Two angular contact bearings hold the screw of a linear slide. Their outer rings must be trapped in the housing, and the belt housing behind must be centred on the same axis.

Distances run along the screw from the free face of the outer ring, away from the bearings:

- Outer ring 26 mm across; its shield begins inside 21.5 mm.
- Housing: bore 26 H7, boss face at 2 mm, four M3 threads at ±12, ±12 mm from the axis.
- A lock nut, 18 mm across, turns on the axis from 0 to 8 mm.
- Belt housing: a 4 mm wall from 6 to 10 mm, with a 44 mm bore to be centred.
- A pulley hub, 28 mm across, turns from 9.5 mm on.
- Thrust away from the bearings: 750 N peak.
- 5,000 a year.

Everything that matters here is round and on one axis, so I turn it from 6061-T6 bar, with both pilots in one chucking.

- The spigot is 25.95 mm across and 2.5 mm long. It reaches the ring while the rim is still 0.5 mm off the boss, so the screws press on the ring.
- The 21.5 mm bore keeps off the shield and clears the lock nut by 1.75 mm all round.
- The rim is 43.95 mm across and centres the belt housing. It ends at 8.5 mm, which puts 2.5 mm of it into that bore and leaves 1 mm to the turning hub.
- Four M3 screws share 750 N, about 190 N each. Their heads lie in counterbores 3.3 mm deep, below the face and away from the pulley, with 2.7 mm of metal under them.

The model, in CadQuery:

```python
"""Bearing retainer."""

import cadquery as cq

CLEAR = {3: 3.4, 4: 4.5, 6: 6.6}  # ISO 273 clearance holes
LEAD_IN, SLIP = 0.3, 0.05  # chamfer on a pilot's leading edge; play of a pilot
FIXED_D = 26
RETAINER_D, RETAINER_BORE, RETAINER_L, RETAINER_SPIGOT, RETAINER_SINK = 44, 21.5, 8.5, 2.5, 3.3
RETAINER_SCREWS = [(a * 12, b * 12) for a in (-1, 1) for b in (-1, 1)]
SINK_D = 6  # for the head of an M3 cap screw


def turned(half):
    """A solid of revolution about z from corners (radius, z)."""
    return cq.Workplane("XZ").polyline(half).close().revolve(360, (0, 0, 0), (0, 1, 0))


bore, spigot, rim, c = RETAINER_BORE / 2, (FIXED_D - SLIP) / 2, (RETAINER_D - SLIP) / 2, LEAD_IN
retainer = (
    turned([(bore, 0), (spigot - c, 0), (spigot, c), (spigot, RETAINER_SPIGOT), (rim, RETAINER_SPIGOT),
            (rim, RETAINER_L - c), (rim - c, RETAINER_L), (bore, RETAINER_L)])
    .faces(">Z").workplane(origin=(0, 0, RETAINER_L))
    .pushPoints(RETAINER_SCREWS)
    .cboreHole(CLEAR[3], SINK_D, RETAINER_SINK)
)

result = retainer
```
